Inside a battery cell, the negative current goes from a flat copper connector to an aluminium pole head that passes through the lid. The part wanted joins the two. Heights are from the connector's upper face.

- Connector: 1.2 mm copper, joined to the part's underside for good.
- Lid: underside at 4.0 mm, with a 17.6 mm hole round the pole.
- A stop washer, 27 mm square (corners 6) with a 24.2 mm hole, fills the height from 2.5 to 4.0 mm. Inside it a rubber ring, 16 mm bore and 21 mm outside, is squeezed against the lid. The part supports both from below.
- Pole head: aluminium, 16 mm across, starting at 4.3 mm.
- An insulator with a 28.2 mm square window (corners 6) must pass over the part from below.
- 75 A continuous, in electrolyte at the negative electrode's potential.
- Quantity: 2,000,000 a year.

Aluminium would take up lithium at this potential, so the part is copper. ETP copper conducts well and heads cold, which forms the wide flange without cutting it from a thick bar.

The flange is 27 mm square with 6 mm corners and 2.5 mm thick. It covers the whole stop washer and leaves 0.6 mm a side in the insulator's window. Its upper face carries the rubber ring, so it is finish-turned.

Above it a 16 mm shank rises 1.8 mm, through the ring's bore, and ends at 4.3 mm. The shank has 201 mm², so 75 A gives 0.37 A/mm².

The aluminium head is friction-welded on. That joins copper to aluminium over the full face without melting. Both blanks start overlong, and the weld's flash is turned off with the shank.

The part in build123d (millimetres):

```python
"""Negative pole foot. The negative pole has the positive's shape: copper below the bond line."""

from build123d import *

HEIGHT = 140
FILM = 0.1
PATCH_T = 0.5
LID_TOP = HEIGHT - PATCH_T - FILM
LID_T = 3
LID_Z = LID_TOP - LID_T
POLE_D = 16
POLE_TOP = HEIGHT + 3.5
POLE_CHAMFER = 0.2  # leads the ring on
GROOVE_D, GROOVE_W, GROOVE_Z = 14, 1.5, LID_TOP + 1  # in the aluminium head: the plastic collar moulded round it locks in here
FLANGE_W, FLANGE_R, FLANGE_T = 27, 6, 2.5
STOP_T = 1.5
POLE_Z = LID_Z - STOP_T - FLANGE_T
BOND_Z = LID_Z + 0.3  # copper meets aluminium inside the rubber ring's sleeve, which lines the lid's hole


def make_positive_pole():  # the whole pole; the knurl, on the head, is drawn plain
    with BuildPart() as pole:
        with BuildSketch():
            RectangleRounded(FLANGE_W, FLANGE_W, FLANGE_R)
        extrude(amount=FLANGE_T)
        with BuildSketch():
            Circle(POLE_D / 2)
        extrude(amount=POLE_TOP - POLE_Z)
        chamfer(pole.edges().group_by(Axis.Z)[-1], POLE_CHAMFER)
        with BuildSketch(Plane.XY.offset(GROOVE_Z - POLE_Z)):
            Circle(POLE_D / 2)
            Circle(GROOVE_D / 2, mode=Mode.SUBTRACT)
        extrude(amount=GROOVE_W, mode=Mode.SUBTRACT)
    return pole.part


with BuildPart() as foot:
    add(make_positive_pole())
    split(bisect_by=Plane.XY.offset(BOND_Z - POLE_Z), keep=Keep.BOTTOM)

result = foot.part
```
